The wheel's centre screw needs a cover against water and grit. The wheel is cast aluminium. Taking the outer face of its hub as zero, there is a 52 mm bore, 16 mm deep, in a boss of about 72 mm diameter. On the bore's floor lies a washer, 46 mm across and 5 mm thick. On that sits a screw head, 17.5 mm across, whose top is 5.5 mm below the face. The tyre's side stands 32 mm further out than the face, so stay inside that.

The cover must hold without screws from frost to summer heat, and a mechanic must get it off with a screwdriver, without marking the hub's bore. Volume is 200 a year.

A press fit holds without screws, and a cap of 6061 grows and shrinks with the aluminium wheel, so the grip stays much the same in frost and heat. At 200 a year it is turned from bar.

The spigot is 52.1 mm in a 52 mm bore. Even if the cap takes all of the 0.1 mm, the stress is 70,000 × 0.1 / 52 = 135 MPa, about half of what 6061-T6 bears. The first millimetre tapers to 51 mm to start it straight. The spigot is 8 mm long and ends 3 mm above the washer. A 47 mm hollow clears the screw head.

Outside, a 55 mm shoulder rests on the hub's face. The 60 mm rim above it stands 1.5 mm clear all round, which leaves a groove 2.5 mm deep for a screwdriver blade. The crown rises 7 mm, well inside the tyre.

The part in build123d (millimetres):

```python
"""Hub cap."""

from build123d import *

CAP_D = 52
CAP_CROWN, CAP_HOLLOW = ((CAP_D - 8, 7), (CAP_D + 8, 4)), (CAP_D - 5, 2)
CAP_SPIGOT = ((CAP_D - 1, -8), (CAP_D + 0.1, -7), (CAP_D + 0.1, 0), (CAP_D + 3, 0), (CAP_D + 3, 1.5), (CAP_D + 8, 1.5))  # a blade goes under the rim to lever it off


def outline(where, corners):
    """A sketch through corners (u, v), or (u, v, radius) where they are rounded."""
    with BuildSketch(where) as sketch:
        with BuildLine():
            Polyline([c[:2] for c in corners], close=True)
        make_face()
        for u, v, radius in (c for c in corners if len(c) == 3 and c[2]):
            fillet(sketch.vertices().sort_by_distance((u, v, 0))[0], radius)
    return sketch.sketch


def turned(steps, mode=Mode.ADD):
    """A solid about Z through (diameter, z), or (diameter, z, corner radius)."""
    revolve(outline(Plane.XZ, [(d / 2, *rest) for d, *rest in steps]), Axis.Z, mode=mode)


(d, floor), low, top = CAP_HOLLOW, CAP_SPIGOT[0][1], CAP_CROWN[0][1]
with BuildPart() as cap:
    turned([(0, floor), (d, floor), (d, low), *CAP_SPIGOT, *reversed(CAP_CROWN), (0, top)])

result = cap.part
```
